The shin frame is the structure of a prosthetic knee, 1,500 a year, used wet and outdoors, where low cost ranks before low mass; it grips a 34 mm tube, at least 40 mm deep, and stays within 80 wide and 120 deep. From the tube's axis and the lower rim, x toward the calf, the knee axle lies at x 7, z 249 and the damper's pivot at x 5.5, z 96, both held by spreading 12 mm cups, with a head 45.0 wide between the upper pair and a foot 40.6 wide between the lower; a charging panel, 41 across and 8.3 deep, centres at x 41.4, z 69, facing 19° down, with leads behind it, and an electronics housing is held at x -15.9, z 56.8 and x -36.3, z 201.9. A 2 mm elastic cover is glued over the cheeks beside the head and draws off upward and 8° back; a 9 x 3 x 12 angle sensor lies in the right cheek, 16 ahead of the knee axle, and a 16 mm cap snaps in over each lower cup. The damper drives the axles apart with up to 10.4 kN, and at 135° of bend the head lands on the front wall with 5.6 kN.

One hollow part has to join tube, pivots and end stop, and cost rules out composite. A356 is cast in a metal die on a single sand core, hardened to T6, then bored in line. The shin's wall is 2.8 mm.

Round the knee axle the cheeks are solid from 23.2 mm off the middle outward, and a round pad on each brings the faces beside the head to 45.2 apart. Each lower boss spreads into the wall as a broad rib, so the damper's force does not punch through thin metal. The front wall bends in as an 8 mm ledge, which takes the head at full bend.

Two M5 screws close the tube clamp over a 2 mm slit. The slit runs on into the 33 mm opening behind the panel; metal left between them would hold the clamp open. As the opening's edge then works as the hinge, the seat's floor thickens toward the slit at 9°.

CAD program (CadQuery, mm):

```python
"""Shin frame."""

import math
import cadquery as cq


def sin(degrees):
    return math.sin(math.radians(degrees))


def cos(degrees):
    return math.cos(math.radians(degrees))


def tan(degrees):
    return math.tan(math.radians(degrees))


def steps(z, *parts):
    """A turned outline (diameter, z), upward from z. A part is diameter, length, and its lower and upper chamfer (negative in a bore)."""
    points = []
    for d, length, low, high in ((*part, 0, 0)[:4] for part in parts):
        points += [(d - 2 * low, z), (d, z + abs(low)), (d, z + length - abs(high)), (d - 2 * high, z + length)]
        z += length
    return [p for p, q in zip(points, [(-1, 0), *points]) if math.dist(p, q) > 1e-6]


def led_in(bore, *seats):
    """The step into each of these diameters becomes a ramp of 30 degrees, which leads the pivot cap's bead in."""
    points = list(bore)
    for k, ((d0, z0), (d1, z1)) in enumerate(zip(bore, bore[1:])):
        if abs(z1 - z0) < 1e-6 and min(d0, d1) in seats:
            points[k + (d1 < d0)] = (min(d0, d1), z0 + (d0 - d1) / 2 / tan(30))
    return points


def point(d):
    """The height of a 140 degree drill's point."""
    return d / 2 * tan(20)


KNEE_X, KNEE_Z = 7, 249  # low and to the rear, so that the damper keeps its lever about the knee axle through sitting down
PIVOT_X, PIVOT_Z = 5.5, 96
PREFLEX = 5  # the head leans back so far when the knee is straight
FLEXION = 135
TAP_DRILL = {2.5: 2.05, 3: 2.5, 4: 3.3, 5: 4.2, 6: 5, 8: 6.8}
SKIN = [
    (0, -21.3, 25, 20.8, 0, 2, 2.1),
    (6, -22, 27.8, 21.3, 0, 2, 2.2),
    (20, -23.8, 29.3, 22.6, 0, 2, 2.2),
    (34, -25.3, 30.2, 24, 0.5, 2, 2.2),
    (41, -26.3, 29.4, 24.8, 1, 2, 2.2),
    (48, -27.2, 31.8, 25.7, 2, 2, 2.3),
    (62, -29.5, 37, 27.7, 4, 2, 2.5),
    (78, -32, 42.8, 30.2, 6, 2, 2.7),
    (94, -34.4, 47.8, 32.7, 8, 2, 2.8),
    (110, -37, 51.5, 34.8, 10, 2, 2.9),
    (130, -39.5, 54.2, 36.2, 12, 2.1, 2.9),
    (155, -41.9, 55, 36.2, 12, 2.1, 2.9),
    (180, -44.5, 55, 35.3, 10, 2.2, 3),
    (205, -46.8, 55, 34.1, 6, 2.2, 3),
    (222, -48.8, 55, 33.4, 3, 2.2, 3),
    (236, -51.7, 55, 33, 1, 2.2, 3),
    (246, -52.9, 55, 32.9, 0, 2.2, 3),
    (256, -51.4, 55, 32.7, 0, 2.2, 3),
    (263, -47.2, 55, 32.2, 0, 2.2, 3),
    (268, -39.5, 55, 31, 0, 2.2, 3),
    (272, -28, 55, 29, 0, 2.2, 3),
]
TOP = 268.8
RIM = [(-60, 265), (-40, 267.8), (-20, TOP), (0, TOP), (9, 267.8), (17, 263), (20.5, 254), (19, 246), (15, 238), (12.8, 226), (12.8, 213), (16, 198), (23, 185), (32.5, 170.3), (44, 153.2), (55, 136.7), (62, 126.2)]
RIM_R, SOLE_R = 3, 2
COVER_WALL = 2
COVER_GLUE = 0.15
COVER_DRAW = 8  # it lifts off upward and this far back
CHIN, CHIN_R, CHIN_ANGLE = (-45.4, 213), 12, 40  # where the kneecap rounds off
HORN_Z, HORN_R = 267, 5  # where the two seams would meet
CALF_SEAM = (52, 135.6)
FRAME_WALL, CHEEK_WALL, CHEEK_FROM = 2.8, 5.2, 215
CHEEK_R, CHEEK_IN, CHEEK_OUT, CHEEK_SPOT, THRUST_R = 10.5, 22.6, 30, 16.5, 10
CHEEK_FLAT, CHEEK_RAMP = 23.2, (145, 205)  # the cheeks are solid out from this y, and grow to it between these heights
TONGUE = [(-36, 190), (-36, 250), (-32, 259.5)]  # the cheek's front edge under the cover
CHEEK_TOP, CHEEK_WAIST, CHEEK_HEEL = 266.4, 208, 14.5  # below its waist the rear edge flares out to this x
CHEEK_THROAT, CHEEK_SWELL, CHEEK_CORNER = (12.4, 236), 25, 12  # from its throat the rear edge swells round the axle at this angle, and rounds into the top
BRIDGE_X, BRIDGE_FROM, LEDGE_WALL, LEDGE_GAP = -39, 196, 8, 1  # the ledge follows the drum's crown at this gap
BRIDGE_GAP = [(8, 215), (19, 248), (19, TOP)]  # y and z: above the ledge the front wall is open, and ends blunt on each side
PIVOT_BOSS_IN, PIVOT_SEAT, PIVOT_BORE = 20.8, 27.4, 16  # the cups stand in past the bosses, and keep the damper's foot within 0.2
PIVOT_RIB, RIB_R = [(PIVOT_BOSS_IN, 20, -14, 13), (36, 44, -76, 58)], 4
PIVOT_GROOVE = (17, 0.1, 1.6)  # for the cap's bead: diameter, and from and to above the seat
PIVOT_MOUTH = (17, 3.8)  # diameter, and from above the seat: it leads the bead in, and a blade gets beside the cap
TUBE, TUBE_DEPTH, TUBE_STOP, FLOOR_Z = 34, 49, 29, 52  # the 34 mm prosthetic shin tube
SLIT, SLIT_SAW, SLIT_END = 2, 50, (38.5, 48)  # it runs through the tube's stop into the opening behind the charging panel, so that the clamp is free to close
CLAMP_X, CLAMP_Z, CLAMP_SEAT, CLAMP_BORE = 22.3, (11.5, 29.5), -8.5, 9.5
CLAMP_MOUTH = (6.5, 11)  # where the threads come out on the right: diameter, and y of its floor
SENSOR_SIZE, SENSOR_AHEAD, SENSOR_WAY = (9, 3, 12), 16, (3, 1.5)  # ahead of the axis, clear of the lug; its lead's channel is so wide and deep
PANEL_X, PANEL_Z, PANEL_TILT = 41.4, 69, 19
PANEL_D = 41
PANEL_DEPTH = 8.3
PANEL_PLAY, PANEL_HOLE = 0.8, 33  # it is glued in with an elastic sealant, as the clamp's slit closes under it
BACKING_FROM, BACKING_SLOPE = 15, 9  # from this far above its middle, the seat's floor thickens at this angle toward the clamp's slit
AXLE = 12
HEAD_HALF = 21.5
DRUM_R, DRUM_SIDE_R, DRUM_W = 30.6, 23.3, 4.6  # crowned like the cover's opening; its centre lies above the axis, so that it turns away from the frame's ledge
CROWN = (-60, -225)  # from and to, as angles about the drum's centre
STOP_FACE = [(31.4, -5.3), (17.4, -6.5)]
TRAY_X, TRAY_Z, TRAY_LEAN = -16.5, 60.8, 8
TRAY_SCREWS = (-4, 142.5)
EAR_BOSS = 7
TRAY_TAP, TRAY_RUN_OUT = 6.8, 0.9  # the upper hole ends 2 under the skin
DRAFT = 1


def shape(points, rounds=None):
    """A sketch through the corners; rounds gives the radius at some of them."""
    sketch = cq.Sketch().polygon([*points, points[0]])
    for corner, radius in (rounds or {}).items():
        sketch = sketch.vertices(cq.selectors.NearestToPointSelector((*corner, 0))).fillet(radius).reset()
    return sketch


def turned(outer):
    """The solid that a turned outline (diameter, z) makes about the z axis."""
    inner = [(0, z) for d, z in (outer[0], outer[-1]) if d]
    points = [(d / 2, z) for d, z in outer + inner[::-1]]
    return cq.Workplane("XZ").polyline(points).close().revolve(360, (0, 0, 0), (0, 1, 0)).val()


def cylinder(place, r, length):
    """A cylinder that stands on a place, or hangs from it if its length is negative."""
    return cq.Workplane(cq.Plane(place)).circle(r).extrude(length)


def drilled(d, depth, thread=0, tapped=0):
    """A hole from z = 0 downward, with the drill's point; its thread is plain at the major diameter."""
    parts = [(d, depth - tapped), (thread, tapped)] if thread else [(d, depth)]
    return turned([(0, -depth - point(d)), *steps(-depth, *parts)])


def tapped(thread, depth, run_out=1.5):
    return drilled(TAP_DRILL[thread], depth + run_out, thread, depth)


def across(outline, half=50):
    """A side outline, drawn through the width."""
    return cq.Workplane("XZ", origin=(0, half, 0)).placeSketch(outline).extrude(2 * half)


def facing(x, y, z):
    """A place on the left or right side, with its z pointing outward."""
    return cq.Location((x, y, z), (1, 0, 0), -90 if y > 0 else 90)


def polar(r, angle):
    return (r * cos(angle), r * sin(angle))


def section(z, front, rear, half, mid, full_front, full_rear):
    """A closed outline across the shin at height z."""
    points = []
    for k in range(28):
        c, s = polar(1, 360 * k / 28)
        depth, full = (rear - mid, full_rear) if c > 0 else (mid - front, full_front)
        r = (abs(c) ** full + abs(s) ** full) ** (-1 / full)
        points.append(cq.Vector(mid + depth * r * c, half * r * s, z))
    return cq.Wire.assembleEdges([cq.Edge.makeSpline(points, periodic=True, parameters=list(range(29)))])


def even(rows, step):
    """Rows at even steps, on curves that pass through the given ones and never overshoot them."""
    gaps = [math.hypot(b[0] - a[0], b[1] - a[1]) for a, b in zip(rows, rows[1:])]
    rates = [[(v - u) / h for u, v in zip(a, b)] for a, b, h in zip(rows, rows[1:], gaps)]
    slopes = [rates[0], *([2 * p * q / (p + q) if p * q > 0 else 0 for p, q in zip(a, b)] for a, b in zip(rates, rates[1:])), rates[-1]]
    out, count = [], round(sum(gaps) / step)
    for i in range(count + 1):
        s, k = i * sum(gaps) / count, 0
        while k < len(gaps) - 1 and s > gaps[k]:
            s, k = s - gaps[k], k + 1
        t, h = s / gaps[k], gaps[k]
        out.append([(1 + 2 * t) * (1 - t) ** 2 * a + t * (1 - t) ** 2 * h * p + t * t * (3 - 2 * t) * b + t * t * (t - 1) * h * q for a, b, p, q in zip(rows[k], rows[k + 1], slopes[k], slopes[k + 1])])
    return out


def inset(wall, low, high):
    """The skin's rows from low to high, moved inward by a wall."""
    out = []
    for k, (z, front, rear, half, *rest) in enumerate(SKIN):
        a, b = SKIN[max(k - 1, 0)], SKIN[min(k + 1, len(SKIN) - 1)]
        lean = [math.hypot(1, (b[i] - a[i]) / (b[0] - a[0])) for i in (1, 2, 3)]
        out.append((z, front + wall * lean[0], rear - wall * lean[1], half - wall * lean[2], *rest))
    return [row for row in out if low <= row[0] <= high]


def shin(rows, step=6):
    """A smooth solid through the rows."""
    return cq.Workplane(obj=cq.Solid.makeLoft([section(*row) for row in even(rows, step)]))


def skin():
    """Frame and cover together, as one solid."""
    profile = (
        cq.Workplane("XZ", origin=(0, 50, 0))
        .moveTo(*RIM[0])
        .spline(RIM[1:], includeCurrent=True)
        .lineTo(RIM[-1][0], -1)
        .lineTo(RIM[0][0], -1)
        .close()
        .extrude(100)
    )
    body = shin(SKIN).intersect(profile)
    body = body.edges().filter(lambda e: e.BoundingBox().zmin > PIVOT_Z).fillet(RIM_R)
    return body.faces("<Z").edges().fillet(SOLE_R)


def below_seam():
    """The side outline of what the cover leaves bare."""
    horn = (CHIN[0] + (HORN_Z - CHIN[1]) * tan(COVER_DRAW + DRAFT), HORN_Z)
    throat = (CHIN[0] - 40 * tan(CHIN_ANGLE), CHIN[1] - 40)
    calf = tuple(a + 1.5 * (b - a) for a, b in zip(horn, CALF_SEAM))
    return shape([(throat[0], -5), (calf[0], -5), calf, horn, CHIN, throat], {horn: HORN_R, CHIN: CHIN_R})


def cheek_rear(z):
    """Below its throat, the cheek's rear edge runs along the way that the cover is drawn off."""
    return (CHEEK_THROAT[0] + (z - CHEEK_THROAT[1]) * tan(COVER_DRAW - DRAFT), z)


def cheek_outline(front, top):
    """A cheek from the side, given its front edge."""
    rear = KNEE_X + CHEEK_R
    corner, throat, waist = (rear, top), cheek_rear(CHEEK_THROAT[1]), cheek_rear(CHEEK_WAIST)
    swell = (rear, throat[1] + (rear - throat[0]) / tan(CHEEK_SWELL))
    return shape([*front, corner, swell, throat, waist, (CHEEK_HEEL, front[0][1])], {corner: CHEEK_CORNER, swell: CHEEK_R, throat: CHEEK_CORNER, waist: 30})


def beyond_crown(gap=0):
    """What lies outside the crown of the head's drum, round its front and underside."""
    edge, far, half = DRUM_SIDE_R + gap, 4 * DRUM_R, 3 * HEAD_HALF
    start = cq.Plane(origin=(0, 0, 0), xDir=(cos(CROWN[0]), 0, sin(CROWN[0])), normal=(-sin(CROWN[0]), 0, cos(CROWN[0])))
    return (
        cq.Workplane(start)
        .moveTo(edge, -HEAD_HALF)
        .threePointArc((DRUM_R - 0.05 + gap, 0), (edge, HEAD_HALF))
        .lineTo(edge, half)
        .lineTo(far, half)
        .lineTo(far, -half)
        .lineTo(edge, -half)
        .close()
        .revolve(CROWN[0] - CROWN[1], (0, 0, 0), (0, 1, 0))
        .translate((0, 0, DRUM_W))
    )


def flexed(u, w):
    """Where a point of the head lies at full flexion."""
    turn = PREFLEX + FLEXION
    return (KNEE_X + u * cos(turn) + w * sin(turn), KNEE_Z - u * sin(turn) + w * cos(turn))


HEAD_AT = cq.Location((KNEE_X, 0, KNEE_Z), (0, 1, 0), PREFLEX)
PANEL_AT = cq.Location((PANEL_X, 0, PANEL_Z), (0, 1, 0), 90 + PANEL_TILT)
TRAY_AT = cq.Location(cq.Plane(origin=(TRAY_X, 0, TRAY_Z), xDir=(-sin(TRAY_LEAN), 0, cos(TRAY_LEAN)), normal=(cos(TRAY_LEAN), 0, sin(TRAY_LEAN))))
SENSOR = (KNEE_X - SENSOR_AHEAD, CHEEK_IN + SENSOR_SIZE[1] / 2, KNEE_Z)


def frame_outside():
    """The frame as a solid: the bare skin, and the two cheeks that reach up under the cover."""
    tongue = cheek_outline([*TONGUE, (-8, CHEEK_TOP)], CHEEK_TOP)
    cheeks = shin(inset(COVER_WALL + COVER_GLUE, 180, TOP)).intersect(across(tongue))
    return skin().intersect(across(below_seam())).union(cheeks)


def ledge():
    """The front wall, which bends in at the top to meet the flexion stop, and is hollowed for the drum"""
    a, tip = (cq.Vector(*flexed(*p)) for p in STOP_FACE)
    way = (tip - a).normalized()
    root = a + way * ((BRIDGE_X - a.x) / way.x)
    back = tip + cq.Vector(-way.y, way.x) * LEDGE_WALL
    end = back + way * ((BRIDGE_X - 1 - back.x) / way.x)
    outline = shape([(-60, BRIDGE_FROM - 25), (BRIDGE_X, BRIDGE_FROM), *((p.x, p.y) for p in (root, tip, back, end)), (-60, end.y)], {(root.x, root.y): 5})
    return across(outline).intersect(beyond_crown(LEDGE_GAP).val().moved(HEAD_AT))


def frame_inside():
    """The skin, less the frame's wall."""
    rows = inset(FRAME_WALL, FLOOR_Z - 5, CHEEK_FROM) + inset(CHEEK_WALL, CHEEK_FROM, TOP - 5)
    return shin([*rows, (TOP + 6, *rows[-1][1:])], 10)


def frame_room():
    """The hollow of the frame, round its cheeks and bosses"""
    room = frame_inside().cut(cq.Workplane("XY").box(200, 200, FLOOR_Z, centered=(True, True, False)))
    for way in (-1, 1):
        ovals = [
            cq.Workplane("XZ", origin=(PIVOT_X, way * y, PIVOT_Z + (foot + head) / 2)).ellipse(width / 2, (head - foot) / 2).val()
            for y, width, foot, head in PIVOT_RIB
        ]
        room = room.cut(cq.Workplane(obj=cq.Solid.makeLoft(ovals, True)))
        # Where the rib runs out into the wall
        room = room.edges(">Y" if way > 0 else "<Y").fillet(RIB_R)
    gap = (
        cq.Workplane("YZ", origin=(BRIDGE_X - LEDGE_WALL, 0, 0))
        .polyline([*BRIDGE_GAP, *((-y, z) for y, z in BRIDGE_GAP[::-1])])
        .close()
        .extrude(2 * LEDGE_WALL)
    )
    room = room.union(gap).cut(ledge())
    for way in (-1, 1):
        low, high = CHEEK_RAMP
        cheek = [(way * 34, low), (way * CHEEK_FLAT, high), (way * CHEEK_FLAT, TOP + 10), (way * 40, TOP + 10), (way * 40, low)]
        room = room.cut(cq.Workplane("YZ", origin=(-70, 0, 0)).placeSketch(shape(cheek, {cheek[1]: 60})).extrude(140))
        room = room.cut(cylinder(facing(KNEE_X, way * CHEEK_IN, KNEE_Z), THRUST_R, 10))
    # The angle sensor's pocket, and the channel for its lead
    room = room.union(cq.Workplane("XY", origin=SENSOR).box(SENSOR_SIZE[0] + 1, SENSOR_SIZE[1], SENSOR_SIZE[2] + 1))
    channel = KNEE_Z - CHEEK_RAMP[1] + 12 if False else KNEE_Z - CHEEK_RAMP[0] + 12
    channel = KNEE_Z - CHEEK_RAMP[1] + 12
    room = room.union(
        cq.Workplane("XY", origin=(SENSOR[0], CHEEK_FLAT, KNEE_Z - channel))
        .box(SENSOR_WAY[0], 2 * SENSOR_WAY[1], channel, centered=(True, True, False))
    )
    for x in TRAY_SCREWS:
        room = room.cut(cylinder(TRAY_AT * cq.Location((x, 0, 0)), EAR_BOSS / 2, -16))
    # The panel's seat, and the flat that backs it and runs out into the calf's wall
    floor = PANEL_AT * cq.Location((0, 0, -PANEL_DEPTH - FRAME_WALL))
    room = room.cut(cylinder(floor, (PANEL_D + PANEL_PLAY) / 2 + FRAME_WALL, 20))
    backing = floor * cq.Location((-BACKING_FROM, 0, 0), (0, 1, 0), BACKING_SLOPE)
    return room.cut(cq.Workplane(cq.Plane(backing)).box(600, 600, 300, centered=(True, True, False)))


def panel_seat(out=5):
    floor = PANEL_AT * cq.Location((0, 0, -PANEL_DEPTH))
    seat = cylinder(floor, (PANEL_D + PANEL_PLAY) / 2, PANEL_DEPTH + out)
    return seat.union(cylinder(floor, PANEL_HOLE / 2, -(FRAME_WALL + PANEL_HOLE * tan(BACKING_SLOPE) + 1)))


frame = frame_outside().cut(frame_room()).cut(panel_seat())
# Tube clamp
frame = frame.cut(turned(steps(0, (TUBE, TUBE_DEPTH, -0.6), (TUBE_STOP, 5))))
frame = frame.cut(
    cq.Workplane("XZ", origin=(SLIT_END[0], SLIT / 2, 0))
    .slot2D(2 * SLIT_END[1] + SLIT_SAW, SLIT_SAW, 90)
    .extrude(SLIT)
)
for z in CLAMP_Z:
    seat = facing(CLAMP_X, CLAMP_SEAT, z)
    frame = (
        frame.cut(cylinder(seat, CLAMP_BORE / 2, 20))
        .cut(cylinder(seat, 5.5 / 2, CLAMP_SEAT))
        .cut(cylinder(seat, 5 / 2, -30))
        .cut(cylinder(facing(CLAMP_X, CLAMP_MOUTH[1], z), CLAMP_MOUTH[0] / 2, 12))
    )
# Knee axle and lower pivot
for way in (-1, 1):
    cheek = facing(KNEE_X, way * CHEEK_OUT, KNEE_Z)
    frame = frame.cut(cylinder(cheek, CHEEK_SPOT / 2, 5)).cut(cylinder(cheek, AXLE / 2, -10))
    seat = led_in(steps(-10, (AXLE, 10), (PIVOT_BORE, PIVOT_MOUTH[1]), (PIVOT_MOUTH[0], 6)), PIVOT_BORE)
    root, low, high = PIVOT_GROOVE
    for outline in (seat, steps(low, (root, high - low))):
        frame = frame.cut(turned(outline).moved(facing(PIVOT_X, way * PIVOT_SEAT, PIVOT_Z)))
for x in TRAY_SCREWS:
    frame = frame.cut(tapped(3, TRAY_TAP, TRAY_RUN_OUT).moved(TRAY_AT * cq.Location((x, 0, 0))))

result = frame
```
